On a sextant, the telescope hangs from the frame by this one piece. Its barrel has an M22 x 0.5 thread and its axis runs 20.5 mm above a flat pad, from which an M4 screw rises 5.5 mm directly under the axis, flanked by two hardened 2.5 mm dowels, equally high, 5 mm to either side, across the axis; the pad is a separate 6 mm plate with 2.7 mm holes for the dowels, which are pressed into the frame beneath it; a lens cell screws up against the front face. A knock of 50 N parallel to the pad, or 35 N from any other side, can land on the eyepiece, 93 mm behind the collar's middle; the instrument lives in salt air, and 600 are built a year.

The collar sets where the telescope points, so its seat and thread must agree. I mill it from brass bar and cut the seat, the dowel holes and both threads in one clamping, on a mill with a fourth axis.

A 32 mm ring, 8 mm long, surrounds the barrel's thread, on a neck 15 mm wide. Sideways, the knock gives 50 x 93 = 4,650 N mm, which the dowels resist with 4,650/10 = 465 N each, 95 MPa in shear. They cross the 6 mm plate without touching it, so they also bend: 465 x 6/2 = 1,395 N mm, about 910 MPa. Hardened pins, with a strength of some 1,500 MPa, bear that, but soft ones would not; the screw's grip, left out here, spares them a part of it. Upward, 35 x 93 = 3,255 N mm bends the neck at about 21 MPa, and prying over half the 8 mm foot pulls the screw with about 810 N.

Two close round holes might not fit both dowels. One hole is therefore round, 2.52 mm, and places the collar; the other is a 3 x 2.52 mm slot, which only aims it. The price of a low neck is that the M4 hole's point ends 0.5 mm short of the barrel thread.

The model, in CadQuery:

```python
"""Collar. The barrel's axis is z, from the lens cell's front rim toward the eye; +x points down to the pad, at x = 20.5."""

import cadquery as cq

LIMB_Z = -1.5
SIGHT_Z = 25
MOUNT_DEPTH = 6.6
PAD_T = 6  # thickness of the plate under the collar
PAD_TOP = LIMB_Z + PAD_T
CELL_L = 19
COLLAR_D, COLLAR_L, COLLAR_EDGE, NECK_W = 32, 8, 1.5, 15
DOWELS = (-5, 5)
DOWEL_SLIP = 2.52
DOWEL_DEPTH = 6
DOWEL_SLOT = 3  # one dowel places the collar; the other, in a slot so long, only aims it
TUBE_D = 22
PITCH = {2: 0.4, 3: 0.5, 4: 0.7, 5: 0.8}  # ISO metric coarse


def turned(*corners):
    """A turned piece, from the corners (diameter, z) of its half section."""
    points = [(d / 2, z) for d, z in corners]
    return cq.Workplane("XZ").polyline(points).close().revolve(360, (0, 0, 0), (0, 1, 0))


def blind_thread(d, depth):
    """A tapped hole down from z = 0, with the tap drill's run-on and point."""
    core, floor = d - PITCH[d], -depth - 2 * PITCH[d]
    return turned((0, 0), (d, 0), (d, -depth), (core, -depth), (core, floor), (0, floor - 0.3 * core))


def blind_hole(d, depth):
    return turned((0, 0), (d, 0), (d, -depth), (0, -depth - 0.3 * d))


def collar_blank(neck):
    """The ring on a neck of that length."""
    return (
        cq.Workplane("XY")
        .circle(COLLAR_D / 2)
        .extrude(COLLAR_L)
        .union(cq.Workplane("XY").box(neck, NECK_W, COLLAR_L, centered=(False, True, False)))
        .edges("|Z")
        .edges("not >X")
        .fillet(3.5)
    )


neck, middle = SIGHT_Z - PAD_TOP, CELL_L + COLLAR_L / 2

collar = (
    collar_blank(neck)
    .translate((0, 0, CELL_L))
    .faces("|Z")
    .edges("not >X")
    .fillet(COLLAR_EDGE)
    .faces(">Z")
    .workplane(origin=(0, 0, 0))
    .hole(TUBE_D)  # M22 x 0.5
)

mount = blind_thread(4, MOUNT_DEPTH).rotate((0, 0, 0), (0, 1, 0), 90).translate((neck, 0, middle))
dowel_hole = (
    blind_hole(DOWEL_SLIP, DOWEL_DEPTH + 1)
    .rotate((0, 0, 0), (0, 1, 0), 90)
    .translate((neck, DOWELS[0], middle))
)
dowel_slot = (
    cq.Workplane("YZ", origin=(neck, DOWELS[1], middle))
    .slot2D(DOWEL_SLOT, DOWEL_SLIP)
    .extrude(-DOWEL_DEPTH)
)

result = collar.cut(mount).cut(dowel_hole).cut(dowel_slot)
```
